For a drone's slide-in battery this is the lower half, 60,000 a year, joined for good to an upper half 10.55 mm above the bay's floor. The pack holds two cells of 34 x 68 x 8.5 mm, 39 g each, stacked flat with room to swell, and an upright board 32 x 17 x 1 mm at the inner end whose sockets, 12 x 6 in the middle and 7.6 x 2.8 with its middle 12 mm to the right as one faces them, face inward; the bay is 21.5 mm high with rails 37 mm apart, and the pack may reach 76.7 mm in from its mouth, which is 41 mm wide over its walls and 38.5 between them. The floor is slotted 11.6 mm wide from 25.5 mm inside the mouth, and 17.6 over the last 6.9 mm, where two catches stand 6.0 to 8.8 mm from the middle, 2.6 mm inside the mouth and with their tops 3.6 mm below the floor; one hand must free and draw the pack with less than 10 N, and every gram counts.

One ABS moulding can be tray and latch at once, and ABS welds well to the upper half. The floor is 0.9 mm thick and the sides 1.0, to save weight. A 0.5 mm tongue along each side lines the halves up for ultrasonic welding.

The latch is a tongue under the floor, 11 mm wide and 1.9 to 1.6 thick, with a barb at each side that hooks in front of a catch by 1.1 mm. To clear it, the tip rises 1.4 mm. Over a free length of 23.5 mm that takes about 3.5 N and strains the root by 0.7%, which ABS bears often. A ledge at the tip takes the fingertip, so the same finger lifts the latch and pulls.

Slotted ribs hold the board, and notches in the front wall show its sockets. At the tail a plate 40.4 mm wide closes the bay's mouth.

The part in CadQuery (millimetres):

```python
"""Lower half of the battery case, as it lies in the drone: z = 11.2 is the bay's floor, y = 50 its mouth, and the inner end lies toward -y."""

import math
import cadquery as cq

WALL = 1.1
SKIN = 0.9  # the pack's floor and roof, thin to keep the drone under 250 g
DRAFT = 1.0
CORE_DRAFT = 0.6
COVE = 0.5
PLAY = 0.1
FLOOR_Z = 10.1  # underside of the bay's floor, which is WALL thick
DECK_Z = 32.7  # roof of the battery bay
TAIL_Y = 50
PACK_W, PACK_FRONT, PACK_WALL, PACK_EDGE = 36.6, -26.5, 1.0, 1.5
PACK_Z = (FLOOR_Z + WALL, DECK_Z - 0.4)
PACK_SEAM = sum(PACK_Z) / 2
PACK_CAP_W, PACK_CAP_T = 40.4, 1.6
CELL, CELL_Y = (34, 68, 8.5), 15.6
PACK_BOARD, PACK_BOARD_Y = (32, 1, 17), -21
SOCKET, USB, USB_X = (12, 5, 6), (7.6, 5, 2.8), 12  # micro-USB charging socket
WELD_TONGUE = 0.5
LATCH_W, LATCH_Y, LATCH_Z, LATCH_T = 11, (27, TAIL_Y + PACK_CAP_T), 7.7, (1.9, 1.6)  # from root to tip
LATCH_FOOT, LATCH_LEDGE = 2, 3.7
BARB_W, BARB_Y, BARB_H = 17, (43.6, 47.2), 1.2


def slope(angle):
    return math.tan(math.radians(angle))


def oblong(width, length, radius=0, corners=None):
    """A rectangle, with the selected corners rounded."""
    sketch = cq.Sketch().rect(width, length)
    return sketch.vertices(corners).fillet(radius) if radius else sketch


def drafted(middle, width, length, root, tip, lean=DRAFT, radius=0, corners=None):
    """A block from root to tip, narrowing by the draft."""
    inset = abs(tip - root) * slope(lean)
    wide = oblong(width, length, radius, corners)
    narrow = oblong(width - 2 * inset, length - 2 * inset, radius and radius - inset, corners)
    return (
        cq.Workplane("XY")
        .placeSketch(wide, narrow.moved(cq.Location(cq.Vector(0, 0, tip - root))))
        .loft(ruled=True)
        .translate((middle[0], middle[1], root))
    )


def pack_latch():
    """The tongue under the pack, with its foot, its finger ledge and its two barbs."""
    (root, tip), (thick, thin), (ramp, face) = LATCH_Y, LATCH_T, BARB_Y
    # Corners (y, z), some with a radius
    tongue = [
        (root - LATCH_FOOT, PACK_Z[0]),
        (root - LATCH_FOOT + PLAY, LATCH_Z, 1),
        (tip - 2.4, LATCH_Z, 1),
        (tip - 1.3, LATCH_Z - LATCH_LEDGE, 0.4),
        (tip - PLAY, LATCH_Z - LATCH_LEDGE, 0.4),
        (tip, LATCH_Z + thin),
        (root, LATCH_Z + thick, 0.6),
        (root, PACK_Z[0]),
    ]
    barb = [
        (ramp, LATCH_Z + thin - PLAY),
        (ramp, LATCH_Z),
        (ramp + 0.4, LATCH_Z),
        (face - 0.5, LATCH_Z - BARB_H),
        (face, LATCH_Z - BARB_H),
        (face, LATCH_Z + thin - PLAY),
    ]
    latch = (
        cq.Workplane("YZ", origin=(-LATCH_W / 2, 0, 0))
        .polyline([corner[:2] for corner in tongue])
        .close()
        .extrude(LATCH_W)
    )
    for y, z, *radius in tongue:
        if radius:
            latch = latch.edges("|X").edges(cq.selectors.NearestToPointSelector((0, y, z))).fillet(radius[0])
    right = (
        cq.Workplane("YZ", origin=(LATCH_W / 2, 0, 0))
        .polyline(barb)
        .close()
        .extrude((BARB_W - LATCH_W) / 2)
    )
    return latch.union(right).union(right.mirror("YZ"))


inner = PACK_Z[0] + SKIN

room_front, room_back = PACK_FRONT + PACK_WALL, TAIL_Y + 0.3
room = (
    drafted((0, (room_front + room_back) / 2), PACK_W - 2 * PACK_WALL, room_back - room_front,
            PACK_SEAM, inner, CORE_DRAFT, 2 - PACK_WALL, "<Y")
    .edges("<Z or >>Y[-2]")  # the floor's edges and the two upright corners at the back
    .fillet(COVE)
)
# Slotted ribs carry the protection board
for side in (1, -1):
    room = room.cut(drafted((side * (PACK_W / 2 - 2), PACK_BOARD_Y), 3, 3.4, inner, PACK_SEAM - 4, CORE_DRAFT))

case_back = TAIL_Y + 1
case = (
    drafted((0, (PACK_FRONT + case_back) / 2), PACK_W, case_back - PACK_FRONT,
            PACK_SEAM, PACK_Z[0], CORE_DRAFT, 2, "<Y")
    .faces("<Z")
    .edges("not >Y")
    .fillet(PACK_EDGE)
)
cap = drafted((0, TAIL_Y + PACK_CAP_T / 2), PACK_CAP_W, PACK_CAP_T, PACK_SEAM, PACK_Z[0], CORE_DRAFT, 0.6)
board = drafted((0, PACK_BOARD_Y), PACK_BOARD[0] + 0.3, PACK_BOARD[1] + 0.2,
                PACK_SEAM, PACK_SEAM - PACK_BOARD[2] / 2, CORE_DRAFT)
case = case.union(cap).cut(room).cut(board)

# Notches in the front wall show the board's sockets
for x, (width, _, height) in ((0, SOCKET), (USB_X, USB)):
    case = case.cut(drafted((x, PACK_FRONT), width + 0.3, 4, PACK_SEAM, PACK_SEAM - height / 2 - PLAY))

case = case.union(pack_latch())

# A tongue along each side wall locates the halves for ultrasonic welding; its energy director is drawn as melted
tongue_x = PACK_W / 2 - PACK_WALL + WELD_TONGUE / 2
tongues = (
    cq.Workplane("XY", origin=(0, 0, PACK_SEAM))
    .pushPoints([(tongue_x, CELL_Y), (-tongue_x, CELL_Y)])
    .rect(WELD_TONGUE, CELL[1] - 6)
    .extrude(WELD_TONGUE)
)

result = case.union(tongues)
```
